This part closes the top of a toy firefighter's helmet. It sits on a round brick 31.8 mm across, whose flat top has four studs, 4.8 mm wide and 1.7 mm high, at 4 mm to either side of the centre in both directions; the helmet's brim, lower down, is 39.2 mm across. Children turn the head by this part against about 5 mN m of friction and pull it off by hand, its top should take one more stud-fitting piece on the centre line, and 50,000 are needed a year.

A shell that carries on the brick's 31.8 mm outline looks like one helmet with it. So the dome starts with a 2.4 mm skirt of that width and curves in to a flat crown, 8.8 mm across and 9.6 mm up. The crown has one 4.8 mm stud for the piece on top.

The wall is too far out to grip the four studs. Five tubes do it instead, one in the centre and four at 8 mm round it. Each is 6.55 mm across at the foot, so every stud is pinched by three tubes, with 0.02 mm of interference at each by the stud's foot and, as the tubes widen upward for draft, 0.04 mm by its top. Turning the head puts only 5 / (4 x 5.7) = 0.2 N on a stud.

It is moulded in ABS, which holds such a fit, and parted at its foot. One core forms the hollow, with a wall of about 1.4 mm, the tubes and four notches in the rim.

CAD program (OpenSCAD, mm):

```openscad
// Helmet dome.

$fn = 96;

PITCH = 8;
BRICK = 9.6;
PLAY = 0.1;  // off each side of a piece
CLUTCH = 0.04;
DRAFT = 0.6;
SLOPE = tan(DRAFT);
STUD_D = 4.8;
STUD_H = 1.7;
WALL = 1.5;
TUBE_D = PITCH * sqrt(2) - STUD_D + CLUTCH;
ROUND_4 = 2 * PITCH - PLAY;
EPS = 0.01;

function polar(radius, angle) = radius * [cos(angle), sin(angle)];

// The centre of the circle through three points.
function arc_centre(a, b, c) =
    let (p = b - a, q = c - a, d = 2 * (p.x * q.y - p.y * q.x))
    a + [q.y * (p * p) - p.y * (q * q), p.x * (q * q) - q.x * (p * p)] / d;

// Points of the counterclockwise arc from a, through b, to c.
function arc(a, b, c, steps = 24) =
    let (
        o = arc_centre(a, b, c),
        from = atan2(a.y - o.y, a.x - o.x),
        to = atan2(c.y - o.y, c.x - o.x)
    )
    [for (i = [0:steps]) o + polar(norm(a - o), from + (to - from) * i / steps)];

// Round posts or cored holes with draft: they are d across at the first z.
module posts(points, d, z) {
    height = abs(z[1] - z[0]);
    for (p = points)
        translate([p.x, p.y, z[0]])
            mirror([0, 0, z[1] > z[0] ? 0 : 1])
                cylinder(h = height, r1 = d / 2, r2 = d / 2 - SLOPE * height);
}

module studs(points, z) {
    for (p = points)
        translate([p.x, p.y, z - EPS])
            cylinder(h = STUD_H + EPS, d = STUD_D);
}

// Four gaps in the rim, on the diagonals; the brick's four studs reach only 8.1 mm from the centre and don't need them.
module notches(radius, width) {
    for (a = [45:90:315])
        rotate([0, 0, a])
            translate([radius - 1 - 3.4 / 2, -width / 2, -EPS])
                cube([3.4, width, STUD_H + 0.1 + EPS]);
}

// It rises from a skirt, through the belly (r, z), to a flat crown (r, z).
module dome_section(skirt, belly, crown, wall = 0, floor_z = 0) {
    rim = [ROUND_4 - wall - 0.05, skirt - 0.2 * wall];
    top = [crown[0] - 0.3 * wall, crown[1] - wall];
    polygon(concat(
        [[0, top.y], [0, floor_z], [ROUND_4 - wall, floor_z]],
        arc(rim, belly - 0.7 * wall * [1, 1], top)
    ));
}

skirt = 2.4;
belly = [11, 7];
crown = [4.4, BRICK];
ring = [for (a = [0:90:270]) polar(PITCH, a)];
places = concat(ring, [[0, 0]]);

// The hollow under the dome, around the tubes and up their bores.
module room() {
    difference() {
        rotate_extrude()
            dome_section(skirt, belly, crown, WALL - 0.1, -EPS);
        difference() {
            posts(places, TUBE_D + 2 * SLOPE * BRICK, [BRICK, -1]);
            posts(places, STUD_D - 0.2 + 2 * SLOPE * 2, [-2, BRICK + 1]);
        }
    }
}

difference() {
    rotate_extrude()
        dome_section(skirt, belly, crown);
    room();
    notches(ROUND_4, STUD_D);
}
studs([[0, 0]], BRICK);
```
